- 200 a year, for the thrusters of an underwater vehicle: it surrounds the propeller, guards it and adds thrust.
- Datum: front face of the motor housing, 78 mm across, with four M4 threads on a 66 mm circle. Distances run forward.
- A 54 mm flange stands 8 mm proud of that face.
- Propeller: 161 mm across, its tips between 37 and 51 mm. Its 59 mm hub starts at 18.
- Thrust is about 115 N and goes both ways.
- Foam lies 109 mm from the axis.
- Sea water, strong sun on deck, and knocks against walls.

At 200 a year a mould pays, so I shape the duct to leave a plain two-part one. It is narrowest, 164 mm, at 28 mm from the housing and widens from there both ways, so no slide is needed. The propeller's tips run with about 1.6 mm of clearance.

Toward the housing the bore flares into a bell mouth 183 mm wide. The other end has a rounded lip, since water enters there when thrust reverses. The wall is about 4.4 mm from the bell mouth to the throat, and thins to 3.4 mm where the lip begins and 2 mm at its edge. The struts are up to four fifths as thick as the wall they meet, so faint sink marks may show on the outside there, which do no harm. The outside is 190 mm.

Four struts join it to an 82 mm collar that sits on the housing round the flange. They lie behind the blades and are 3.6 mm thick, with draft. If the duct took all 115 N, each would carry 29 N on a 45 mm arm, about 7 MPa at its root. ASA bears sun and knocks.

The model, in CadQuery:

```python
"""Duct, along z from its middle. The housing's front face is at z = 40, and forward is -z."""

import math
import cadquery as cq

CLEAR = {3: 3.4, 4: 4.5, 5: 5.5, 6: 6.6, 8: 9}


def circle_of(diameter, count, start=0):
    turns = [math.radians(start + k * 360 / count) for k in range(count)]
    return [(diameter / 2 * math.cos(t), diameter / 2 * math.sin(t)) for t in turns]


DUCT_D, DUCT_BORE, DUCT_HALF, DUCT_LIP, THROAT_Z, STRUT_T, DUCT_WALL = 190, 164, 40, 2.5, 12, 3.6, 4.4
COLLAR_OUT, COLLAR_T, COLLAR_END = 82, 4, 21
DUCT_SCREWS = circle_of(66, 4)
CAN_FLANGE = 54

inner, outer, collar = DUCT_BORE / 2, DUCT_D / 2, COLLAR_OUT / 2


def arc_middle(start, end, tangent):
    """The middle of the arc that leaves start along tangent and reaches end."""
    dx, dy = end[0] - start[0], end[1] - start[1]
    chord, leaving = math.atan2(dy, dx), math.atan2(tangent[1], tangent[0])
    reach = math.hypot(dx, dy) / 2 / math.cos((leaving - chord) / 2)
    turn = (leaving + chord) / 2
    return (start[0] + reach * math.cos(turn), start[1] + reach * math.sin(turn))


def duct_struts():
    between = [(collar - 2, DUCT_HALF), (collar - 2, COLLAR_END), (collar, COLLAR_END), (inner, THROAT_Z), (inner + 2, THROAT_Z), (inner + 4.5, 28), (outer - 2, DUCT_HALF)]
    room = cq.Workplane("XZ").polyline(between).close().revolve(360, (0, 0, 0), (0, 1, 0))
    return (
        cq.Workplane("XY", origin=(0, 0, THROAT_Z))
        .polarArray((collar + outer) / 2, 45, 360, 4)
        .rect(outer - collar + 8, STRUT_T)
        .extrude(DUCT_HALF - THROAT_Z, taper=1)
        .intersect(room)
    )


lip_in, lip_out, flare = (inner + 1.7, 0.8 - DUCT_HALF), (inner + 3.8, 1.1 - DUCT_HALF), (inner + 0.5, 8 - DUCT_HALF)
throat_in, throat_out = (inner, THROAT_Z), (inner + DUCT_WALL, THROAT_Z)
rim_in, rim_out = (outer - 3.5, DUCT_HALF), (outer, DUCT_HALF - DUCT_LIP)

duct = (
    cq.Workplane("XZ")
    .moveTo(*throat_in)
    .lineTo(*flare)
    .tangentArcPoint(lip_in, relative=False)
    .threePointArc((inner + 2.7, -DUCT_HALF), lip_out)
    .lineTo(*throat_out)
    .threePointArc(arc_middle(throat_out, rim_out, (0.02, 1)), rim_out)
    .lineTo(outer, DUCT_HALF)
    .lineTo(*rim_in)
    .threePointArc(arc_middle(throat_in, rim_in, (0.02, 1)), throat_in)
    .close()
    .revolve(360, (0, 0, 0), (0, 1, 0))
)

collar_ring = (
    cq.Workplane("XZ")
    .polyline([
        (CAN_FLANGE / 2 + 0.2, DUCT_HALF), (CAN_FLANGE / 2 + 0.3, DUCT_HALF - COLLAR_T), (collar - 3.8, DUCT_HALF - COLLAR_T), (collar - 3.5, COLLAR_END),
        (collar, COLLAR_END), (collar - 0.3, DUCT_HALF),
    ])
    .close()
    .revolve(360, (0, 0, 0), (0, 1, 0))
)

screw_holes = (
    cq.Workplane("XY", origin=(0, 0, DUCT_HALF))
    .pushPoints(DUCT_SCREWS)
    .circle(CLEAR[4] / 2)
    .extrude(-COLLAR_T)
)

result = duct.union(duct_struts()).union(collar_ring).cut(screw_holes)
```
